An idler gear of printed nylon needs something to turn on. Turning at 60 rpm, it passes a small gearmotor's drive to a wheel. Both meshes push it the same way: 50 N together at rated torque, 120 N if the motor stalls.

An M4 bolt runs through the axis. It clamps a plastic side plate at one end and a plastic support strip at the other; their facing surfaces must stand 12.5 mm apart, and the gear must stay free when the nut is tight. Both have 4.2 holes.

The gear is 11.7 long overall. Its hub is 9 across, and it will be bored 0.3 larger than your part. Leave the hub a wall of at least 1.2. It runs dry, a few seconds at a time. We need 20 a year.

The part is a spacer and a journal at once. If the gear ran on the bolt's thread it would wear, and the nut would pinch it between plate and strip.

I turn it from free-cutting brass C360, which runs dry against nylon and doesn't rust. The length is 12.5, so the 11.7 gear keeps 0.8 of end play, as long as the nut doesn't drive the sleeve into the plastic. The chamfered end bears on a ring of only 5.4 outside and 4.2 inside, which is 9 mm2. The 3 N m that is usual for M4 in steel would pull the bolt with 3 / (0.2 x 0.004) = 3750 N, over 400 MPa on that ring, and the sleeve would sink in until the gear binds. So tighten the nut only 0.2 N m beyond what it takes to run it down: that gives 250 N and 28 MPa, which common plastics bear.

The outside is 6. With its 6.3 bore the gear's hub keeps a wall of 1.35. At a stall the mean pressure is 120 / (6 x 11.7) = 1.7 MPa, which is low for nylon on brass at 19 mm/s.

The bore is 4.2, to pass the M4 bolt with little slop, and leaves a wall of 0.9. A 0.3 chamfer on one outer edge leads the gear on.

The part in build123d (millimetres):

```python
"""Idler sleeve. The idler turns on it, and the strip is clamped to it."""

from build123d import *

PLATE_IN = 41
PLATE = 3
PLATE_OUT = PLATE_IN + PLATE
GEAR_Y = 49
GEAR_WIDTH = 7
STRIP_Y = GEAR_Y + GEAR_WIDTH + 0.5
SLEEVE = (6, 4.2, STRIP_Y - PLATE_OUT)
SLEEVE_CHAMFER = 0.3
Z = Vector(0, 0, 1)
CUT, UPRIGHT = Mode.SUBTRACT, (Align.CENTER, Align.CENTER, Align.MIN)


def facing(at, way, across=None):
    """A place at a point, with its z along way."""
    return Location(Plane(origin=at, x_dir=across, z_dir=way))


def rod(at, way, d, length, mode=Mode.ADD):
    with Locations(facing(at, way)):
        Cylinder(d / 2, length, align=UPRIGHT, mode=mode)


def bore(at, way, d, depth, lead=0.0):
    """A hole from a face, with a lead-in chamfer."""
    rod(at, way, d, depth, CUT)
    if lead:
        with Locations(facing(at, way)):
            Cone(d / 2 + lead, d / 2, lead, align=UPRIGHT, mode=CUT)


with BuildPart() as sleeve:
    rod((0, 0, 0), Z, SLEEVE[0], SLEEVE[2])
    chamfer(sleeve.faces().sort_by(Axis.Z)[-1].edges(), SLEEVE_CHAMFER)
    bore((0, 0, 0), Z, SLEEVE[1], SLEEVE[2])

result = sleeve.part
```
